- Small pinion that turns a detector or a collimator about the X-ray beam, quietly and without slip. Two per stand, 600 a year.
- z = 0 is the gear motor's mounting face. Its shaft is 8 mm across and ends at z = 25, with a flat 1 mm deep from z = 6 upward.
- The mounting plate's top is at z = 5. Four screw heads on a 28 mm circle stand up to z = 6.7.
- Mating gear: aluminium 6061-T6, module 1.5, 120 teeth, at z = 15 to 27.
- The motor gives 3 N m at 60 rpm. The axis needs at least 16 N m and 45°/s.
- It starts, stops and reverses often, and is lightly greased.

Torque asks for a ratio of at least 16 / 3 = 5.3, and speed for 360 / 45 = 8 at most. That allows 15 to 22 teeth. Below 17 they'd be undercut, so I take 18: 6.7:1, 20 N m before losses and 54°/s.

Tooth force is 3 / 0.0135 = 222 N. Over the 11 mm that mesh, root bending is some 44 MPa. Strength isn't the issue, but wear from constant reversing is, so I use 42CrMo4, turned from bar, hobbed and hardened at the teeth. That spares only the pinion: the aluminium gear is far softer and will wear first, so its teeth are the ones to check at each service.

The part stands from z = 7 to 26. First comes a 7 mm hub, 18 mm across, which keeps clear of the screw heads and lifts the teeth to the gear. The hub's 5 mm wall takes an M4 set screw that bears on the shaft's flat. The bore is 8.02 mm, a close slip fit.

The model, in FreeCAD:

```python
"""Image pinion. Here z = 0 is the hub's lower end, 7 mm above the motor's mounting face."""

import math
import FreeCAD as App
import Part
from FreeCAD import Vector

BACKLASH = 0.03
IMAGE_MODULE = 1.5
IMAGE_PINION_TEETH = 18
X = Vector(1, 0, 0)
UP = Vector(0, 0, 1)


def polar(radius, degrees):
    return Vector(radius * math.cos(math.radians(degrees)), radius * math.sin(math.radians(degrees)), 0)


def tooth(module, teeth, angle):
    """The edges of one involute tooth and the gap after it, about that angle. The hob's root radius is left out"""
    pitch = module * teeth / 2
    base, tip, root = pitch * math.cos(math.radians(20)), pitch + module, pitch - 1.25 * module
    involute = lambda r: math.tan(math.acos(base / r)) - math.acos(base / r)
    half = lambda r: math.degrees((math.pi * module / 2 - BACKLASH) / (2 * pitch) + involute(pitch) - involute(max(r, base)))
    flank = (base, (base + tip) / 2, tip)
    right = [polar(r, angle - half(r)) for r in flank]
    left = [polar(r, angle + half(r)) for r in reversed(flank)]
    root_right = polar(root, angle - half(root))
    root_left = polar(root, angle + half(root))
    root_next = polar(root, angle + 360 / teeth - half(root))
    return [
        Part.LineSegment(root_right, right[0]).toShape(),
        Part.Arc(*right).toShape(),
        Part.LineSegment(right[2], left[0]).toShape(),
        Part.Arc(*left).toShape(),
        Part.LineSegment(left[2], root_left).toShape(),
        Part.LineSegment(root_left, root_next).toShape(),
    ]


def gear_face(module, teeth):
    return Part.Face(Part.Wire([edge for k in range(teeth) for edge in tooth(module, teeth, 360 * k / teeth)]))


gear = Part.makeCylinder(9, 7)
teeth = gear_face(IMAGE_MODULE, IMAGE_PINION_TEETH).translated(UP * 7).extrude(UP * 12)
gear = gear.fuse(teeth).removeSplitter()
gear = gear.cut(Part.makeCylinder(4.01, 19))
gear = gear.cut(Part.makeCylinder(4 / 2, 8, Vector(10, 0, 3.5), -X))

result = gear.removeSplitter()
Part.show(result)
```
